Design the cover for the right shoulder of a tracked pool robot. It hides the edge of the deck beside the track and gives the shoulder its shape.

Measure x from the midplane (right is negative), y from midway between the axles (forward is negative), z from 96 mm below the axles.

- The deck's top is at z = 190. Two posts at (-152, -80) and (-152, 5) have recesses 8.9 wide and 2.5 deep with floors at z = 193, and holes for 4.2 x 13 screws from below.
- Inboard, the fender's side runs from x = -139 at y = 0 to -143 at y = -190. Its step at z = 221.5 must stay visible.
- Behind, the rear shell's face runs from (-134.5, -5) to (-158, 76).
- Outboard, a rubber track runs from x = -168 outward, up to z = 194. It can wander 1 mm to either side before its teeth meet a rim.

It carries no working load, only knocks and wet hands. Sun and chlorinated water. Quantity: 8,000 yearly.

The pod is an outside part in full sun with no load to speak of, so ASA moulded in its final colour does without paint.

It is a hollow shell with a 2.8 mm wall, open at the bottom and ending at z = 193, 3 mm above the deck, so water drains from under it. Flat facets form the outside, with edges rounded to 3.5 mm. The inboard face follows the fender with a gap of about 0.5 mm at the lower edge and 1 mm near the top. The outboard face reaches x = -165.8 at its widest, 2.2 mm from the track when that runs true and 1.2 mm with the track 1 mm over toward the pod. A face 1 mm farther out would leave only 0.2 mm then, less than the mouldings' tolerance, and the treads could rub on the lower edge.

Two bosses of 8.6 mm, 85 mm apart, drop into the posts' recesses and place the pod; the screws come from below and stay hidden. A shallow facet is sunk about 1 mm into the shoulder as a crease. A small flat on the lower outboard edge takes the gate, where its mark faces the track. With no undercuts, two mould plates are enough.

The part in CadQuery (millimetres):

```python
"""Right pod."""

import math
import cadquery as cq

SKIN = 2.8  # wall of the outer shells
LEAST = 0.6  # draft of deep walls, bores and teeth
PILOT = 3.5
BOSS = 8.6
POD_Z = 193
POD_FACETS = [
    ((139.4, 0, 193), (143.4, -190, 193), (139.7, 0, 218)),
    ((158.6, 76, 193), (136.6, -1, 193), (136.9, -1, 218)),
    ((166, -92, 193), (164, 40, 193), (165.5, -92, 203)),  # with the gate's flat, 1.2 clear of a track that runs 1 over
    ((146, -115, 193), (167, -97, 193), (146, -114, 203)),
    ((130, -113, 193), (160, -113, 193), (130, -112, 203)),
    ((164, 36, 193), (148, 50, 193), (164, 34, 213)),
    ((166, -92, 202), (163, 36, 211), (140, -26, 216)),
    ((150, -112, 204), (150, -20, 214.5), (140, -112, 205)),
    ((150, -20, 214.5), (150, 40, 217.5), (140, -20, 215.5))]
POD_CREASE = [(156, -58), (162, 12), (157, 26), (147.5, -13)]
GATE_LAND = (165.8, -92, POD_Z)
POD_BOSSES = [(152, -80, POD_Z), (152, 5, POD_Z)]


def tan(degrees):
    return math.tan(math.radians(degrees))


def outline(points, grow, z):
    """A closed wire through counter-clockwise corners (u, v), moved outward by grow."""
    corners, tips = [cq.Vector(x, y, z) for x, y in points], []
    for k, corner in enumerate(corners):
        a = (corner - corners[k - 1]).normalized()
        b = (corners[(k + 1) % len(corners)] - corner).normalized()
        out = cq.Vector(a.y + b.y, -a.x - b.x, 0)
        tips.append(corner + out * (grow / (1 + a.dot(b))))
    return cq.Wire.makePolygon(tips, close=True)


def prism(points, start, end, draft, grow=0.0):
    """That outline from start to end, narrowing toward end by draft."""
    wires = [outline(points, grow, start), outline(points, grow - (end - start) * tan(draft), end)]
    return cq.Workplane(obj=cq.Solid.makeLoft(wires, True))


def rod(d, start, end, x, y, draft):
    """A round rod of diameter d at start, narrowing toward end by draft."""
    height = end - start
    return cq.Workplane(obj=cq.Solid.makeCone(d / 2, d / 2 - height * tan(draft), height, cq.Vector(x, y, start)))


def block(x0, x1, y0, y1, z0, z1):
    return cq.Workplane(origin=(x0, y0, z0)).box(x1 - x0, y1 - y0, z1 - z0, centered=False)


def facet(points, inset=0.0):
    """The plane through three points, moved inward by inset."""
    a, b, c = [cq.Vector(*p) for p in points]
    normal = (b - a).cross(c - a).normalized()
    return cq.Plane(origin=a - normal * inset, normal=normal)


def beyond(plane):
    """All the space that matters on the outer side of a plane."""
    return cq.Workplane(plane).rect(600, 600).extrude(300)


def faceted(blank, facets, radius, inset):
    """A convex body behind those facets, its edges rounded to radius, inset below its surface."""
    core = blank
    for points in facets:
        core = core.cut(beyond(facet(points, radius)))
    core = core.solids()
    return core.union(core.shell(radius - inset, kind="arc"))


def pod_body(inset):
    return faceted(block(130, 175, -125, 60, 180, 225), POD_FACETS, 3.5, inset)


# the room inside, with the screw bosses left standing
room = pod_body(SKIN)
for x, y, z in POD_BOSSES:
    tube = rod(BOSS, z, z + 32, x, y, -LEAST).cut(rod(PILOT, z - 1, z + 33, x, y, LEAST))
    room = room.cut(tube)

# the sunk facet on the pod's shoulder
crease = prism(POD_CREASE, 203, 220, -15, -1).intersect(beyond(facet(POD_FACETS[6], 1.1)))

left_pod = (
    pod_body(0)
    .cut(room)
    .cut(block(100, 200, -160, 100, 150, POD_Z))
    .cut(crease)
    .cut(beyond(cq.Plane(origin=GATE_LAND, normal=(1, 0, tan(LEAST)))))
)

result = left_pod.mirror("YZ")
```
